A camera head has two worm drives, and each needs one frame that holds worm and motor in line; 400 a year. Taking the worm wheel's axis as z and its mid-plane as zero, the wheel is 52 mm across and 10 mm thick, with a hub down to z -12; the worm, 18 mm across with a 24 mm thread, runs along x at y 33 in two flanged 8 x 19 x 6 mm bearings, and a NEMA 17 motor (42 mm square, 22 mm pilot, four M3 on 31 mm) lies parallel to it, 34 mm above, joined by spur gears outside the frame. The frame stands on a flat face at z -25, from which a boss 56 mm across rises 12 mm round the wheel's axis; it must slide 0.4 mm towards the wheel to set the mesh, stay within 66 mm of the axis and take 160 N along the worm.

Backlash depends on the worm staying square to its wheel, so both bearing seats and the motor's pilot are bored in one set-up in one piece of 6061. It is a U, milled from bar: an 8 mm base and two 6 mm cheeks, 42 mm wide.

The cheeks stand 51 mm apart, which clears the wheel's rim by about 2 mm. One rises to z 55 and carries the motor on its inner face, so the gears run outside. The other stops at z 12.5, just above its bearing.

The bearing flanges pass the worm's 160 N into the cheeks. At the base, 17 mm lower, that bends 42 x 6 mm with 11 MPa.

The base is cut away to a radius of 28.4 mm round the boss, which leaves the 0.4 mm for sliding the worm up to the wheel. Three M4 threads in the base take screws from below, and those lock it where the mesh just runs free.

The model, in CadQuery:

```python
"""Worm bracket."""

import cadquery as cq


def grid(across, up, x=0, y=0):
    """The corners of a rectangle about x, y."""
    return [(x + i * across / 2, y + j * up / 2) for i in (-1, 1) for j in (-1, 1)]


CLEAR = {1.6: 1.8, 3: 3.4, 4: 4.5, 5: 5.5, 6: 6.6, 8: 8.4, 10: 10.5}
LEAD_IN = 0.5
MODULE = 1
WHEEL_TEETH = 50
WORM_D = 16
GEAR_TEETH = 34
WORM_Y, MOTOR_UP = (WHEEL_TEETH * MODULE + WORM_D) / 2, GEAR_TEETH * MODULE
DRIVE_H = 25
PILOT_R = 28
CHEEK_X, CHEEK_T, BRACKET_W, BRACKET_T = 25.5, 6, 42, 8
MESH_PLAY = 0.4
BRACKET_HOLES, STEPPER_HOLES = [(-14, 36), (14, 36), (0, 47)], grid(31, 31)  # NEMA 17

BRACKET_OUT, WORM_SEAT_D = CHEEK_X + CHEEK_T, 18.98  # 19 N7
WORM_SEATS = [
    cq.Workplane("ZY", origin=(-BRACKET_OUT, WORM_Y, 0)),
    cq.Workplane("YZ", origin=(BRACKET_OUT, WORM_Y, 0)),
]
STEPPER_SEAT = cq.Workplane("YZ", origin=(BRACKET_OUT, WORM_Y, MOTOR_UP))
UNDERSIDE = cq.Workplane("XY", origin=(0, 0, -DRIVE_H))


def make_worm_bracket():
    floor, top = BRACKET_T - DRIVE_H, MOTOR_UP + 21
    corners = [
        (-BRACKET_OUT, -DRIVE_H),
        (BRACKET_OUT, -DRIVE_H),
        (BRACKET_OUT, top),
        (CHEEK_X, top),
        (CHEEK_X, floor),
        (-CHEEK_X, floor),
        (-CHEEK_X, 12.5),
        (-BRACKET_OUT, 12.5),
    ]
    bracket = (
        cq.Workplane("XZ", origin=(0, WORM_Y, 0))
        .polyline(corners)
        .close()
        .extrude(BRACKET_W / 2, both=True)
        # inner corners between floor and cheeks
        .edges("|Y")
        .filter(lambda e: abs(e.Center().z - floor) < 0.01)
        .fillet(6.5)
    )

    # room for the pilot, and the mounting holes
    bracket = (
        bracket.copyWorkplane(UNDERSIDE)
        .circle(PILOT_R + MESH_PLAY)
        .cutBlind(15)
        .copyWorkplane(UNDERSIDE)
        .pushPoints(BRACKET_HOLES)
        .circle(4 / 2)
        .cutBlind(BRACKET_T)
    )

    # Seats with a lead-in.
    for seat in WORM_SEATS:
        bracket = bracket.copyWorkplane(seat).cskHole(
            WORM_SEAT_D, WORM_SEAT_D + 2 * LEAD_IN, 90, depth=CHEEK_T
        )

    return (
        bracket.copyWorkplane(STEPPER_SEAT)
        .hole(22.1, CHEEK_T)
        .copyWorkplane(STEPPER_SEAT)
        .pushPoints(STEPPER_HOLES)
        .hole(CLEAR[3], CHEEK_T)
    )


result = make_worm_bracket()
```
